Where a welding robot's torch cable enters the wrist from behind, it bends over the edge of a hole in an aluminium casting. Make something for it to rub on. The cable is 26 mm thick with a rubber jacket, and needs a clear 40 mm passage for its end fitting.

From the wrist's rear face inward, the hole is 47 mm wide for 4.5 mm, then 51.5 mm wide to 7 mm. At 7 mm sits a lip seal, 45 x 55 mm, put in from the other side; its case closes the wider step. A gear's hollow hub with a 40 mm bore begins at 7.5 mm and turns, so don't touch it.

The wrist bends up to 95° each way and the cable twists as well. Dust comes in from behind. The piece must not work loose. We need 400 a year.

The cable rubs here at every bend, so I want a slippery surface that wears before the jacket does. Acetal does that without grease, and it turns cleanly from tube.

The ring is 7 mm long, from the rear face to the seal, which keeps it 0.5 mm off the turning hub. Its bore is 40.2 mm. The outside is 47.08 mm in the 47 mm hole: a light press that stops it rattling. But the press closes the bore by about as much, so a bore of 40 mm, the same as the hub's, would end at 39.92 mm, which is 0.08 mm short of the clear passage. This one ends at 40.12 mm, and its step to the hub, 0.06 mm a side, is too small to catch the end fitting.

A press alone could creep loose in plastic. A collar, 51 mm wide and 2.5 mm thick, therefore sits in the wider step. It can't go out backward, and the seal shuts it in from the front. So the liner goes in first, and changing it means taking the seal out.

Its edges have 0.3 mm chamfers, except at the rear mouth. There that is too sharp: the cable bends over this corner, which would cut into the jacket. The bore's rear edge therefore has a 3 mm radius; the wall, 3.4 mm thick, has room for it. The wear at the rear mouth is to be watched in service.

CAD program (CadQuery, mm):

```python
"""Wrist liner. Its z runs inward along the hole, and the wrist's rear face is at z = 40."""

import cadquery as cq

PASSAGE = 40
WRIST_BACK = 40
REAR_SEAL_AT = 47
LINER_SEAT, LINER_COLLAR = 47, (51, REAR_SEAL_AT - 2.5, REAR_SEAL_AT)
LINER_OUTSIDE = [(LINER_SEAT + 0.08, WRIST_BACK, LINER_COLLAR[1]), LINER_COLLAR]  # it stands still, and shields the seal, which shuts its collar in
LINER_BORES = [(PASSAGE + 0.2, WRIST_BACK, REAR_SEAL_AT)]  # the press closes it by about 0.08
MOUTH_RADIUS = 3  # the cable bends over the bore's rear edge
chamfer = 0.3

seat_radius = LINER_OUTSIDE[0][0] / 2
collar_radius, collar_start = LINER_COLLAR[0] / 2, LINER_COLLAR[1]
bore_radius = LINER_BORES[0][0] / 2

# Half the section, as (radius, z)
section = [
    (bore_radius, WRIST_BACK),
    (seat_radius - chamfer, WRIST_BACK),
    (seat_radius, WRIST_BACK + chamfer),
    (seat_radius, collar_start),
    (collar_radius - chamfer, collar_start),
    (collar_radius, collar_start + chamfer),
    (collar_radius, REAR_SEAL_AT - chamfer),
    (collar_radius - chamfer, REAR_SEAL_AT),
    (bore_radius + chamfer, REAR_SEAL_AT),
    (bore_radius, REAR_SEAL_AT - chamfer),
]

result = (
    cq.Workplane("XZ")
    .polyline(section)
    .close()
    .revolve(360, (0, 0, 0), (0, 1, 0))
    .faces("<Z")
    .edges(cq.selectors.RadiusNthSelector(0))
    .fillet(MOUTH_RADIUS)
)
```
